One conductor earths a row of three switchgear panels along its rear wall; 600 rows are built a year. Distances are in mm from the row's left end.

- Fault current: 20 kA for 3 s.
- Both ends are bar ends 30 to DIN 43673: 30 mm wide, two M10 bolts 15 and 45 mm from the end. The outermost bolts are at 30 and 1720. The left end takes the station earth at site, from the front.
- M8 bolts through the rear wall hold it at 130, 620, 1120 and 1620, on 15 mm spacers.
- Flanges of the outer side walls stand 13 mm behind its ends, up to 44.5 on the left and from 1705.5 on the right.
- Earth conductors, 30 mm wide, join its back with M8 bolts and nuts at 397.5, 835 and 1335, before the rear is closed.
- Cable screens are bolted on at site with M8 at 170, 940 and 1440, from the front only.
- It is threaded in sideways through windows 8 mm deep and 34 mm high in the side walls.
- Dry indoor air.

A single straight bar serves all three panels, so the fault current crosses no joint between them. It is 1720 mm long, sawn from 30 × 6 mm copper and drilled. The standard bar end fixes the width, and the fault current the thickness; 6 mm leaves 2 mm free in the windows.

A bar 5 mm thick would be too weak. 20 kA over its 150 mm² is 133 A/mm², and copper earthing conductors in switchgear are allowed 125 A/mm² for 3 s. The 180 mm² of this bar carry 111 A/mm². From 20 °C that heats the copper by 254.5 × (e^(111.1² × 3 / 226²) − 1) ≈ 270 K, where the thinner bar would heat up by about 470 K. The sixth millimetre needs wall bolts 5 mm longer, M8 × 35, which are asked of the rear wall's designer. At the 11 mm holes of the bar ends only 114 mm² remains, and the joined conductors must help there. This has to be proved by test; if it fails, the bar must grow, and thicker than 6 mm it would need larger windows too.

Wall and riser bolts pass through 9 mm holes and take nuts. For the cable screens nobody can hold a nut behind the bar once the rear is closed, so those three holes are tapped M8 in the copper itself.

The M10 bolts of the bar ends meet the same trouble, and their holes are plain: with loose nuts, the station earth could not be bolted on at site. Nor can bolts be put in from behind beforehand, as the side wall's flange covers the outermost hole. Before the rear is closed, a steel strip of 130 × 30 × 10 mm therefore goes behind each bar end, flush with it, so that the bolts can be screwed in from the front. The two strips are asked of the rear wall's designer, each with tapped M10 holes 15 and 45 mm from its outer end and a 9 mm hole at 115 mm; without them the station earth has no hold. The 9 mm hole lies at the nearest wall bolt, 100 mm from the outermost hole, which clamps the strip on a 5 mm spacer in place of the 15 mm one. The M10 bolts may stand out behind the strip by less than 3 mm, or they meet the flange.

The bar is left bright.

The model, in CadQuery:

```python
"""Earth bar. Each end is a bar end 30, DIN 43673: the left one takes the station earth."""

import cadquery as cq

WIDE = 750
NARROW = 500
ROW = WIDE + 2 * NARROW
BREAKER_X, LOAD_X, FUSE_X = WIDE / 2, WIDE + NARROW / 2, WIDE + 1.5 * NARROW  # middles of the panels
EARTH_BAR = (30, 6)  # 20 kA make 111 A/mm2; 125 are allowed for 3 s
EARTH_BOLT_X = {WIDE: (-245, 245), NARROW: (120,)}
EARTH_BAR_IN, STATION_HOLE, STATION_BOLTS = 15, 11, (15, 45)  # bar end 30, DIN 43673, for the station earth; a tapped steel strip behind takes the bolts
ISOLATOR_U = 187.5
RISER_U = -165
SCREEN_BOLT_X = {WIDE: -205, NARROW: -60}  # the cable screens meet the earth bar

SWITCH_U = {NARROW: 0, WIDE: ISOLATOR_U}

PANELS = ((WIDE, BREAKER_X), (NARROW, LOAD_X), (NARROW, FUSE_X))

stations = [x + u for width, x in PANELS for u in (*EARTH_BOLT_X[width], SWITCH_U[width] + RISER_U)]
tapped = [x + SCREEN_BOLT_X[width] for width, x in PANELS]
ends, (width, t) = (EARTH_BAR_IN, ROW - EARTH_BAR_IN), EARTH_BAR

result = (
    cq.Workplane("XY", origin=(ends[0], 0, 0))
    .box(ends[1] - ends[0], width, t, centered=(False, True, False))
    .faces(">Z")
    .workplane(origin=(0, 0, t))
    .pushPoints([(x, 0) for x in stations])
    .hole(9)
    .pushPoints([(x, 0) for x in tapped])
    .hole(8)
    .pushPoints([(end + way * x, 0) for end, way in zip(ends, (1, -1)) for x in STATION_BOLTS])
    .hole(STATION_HOLE)
)
```
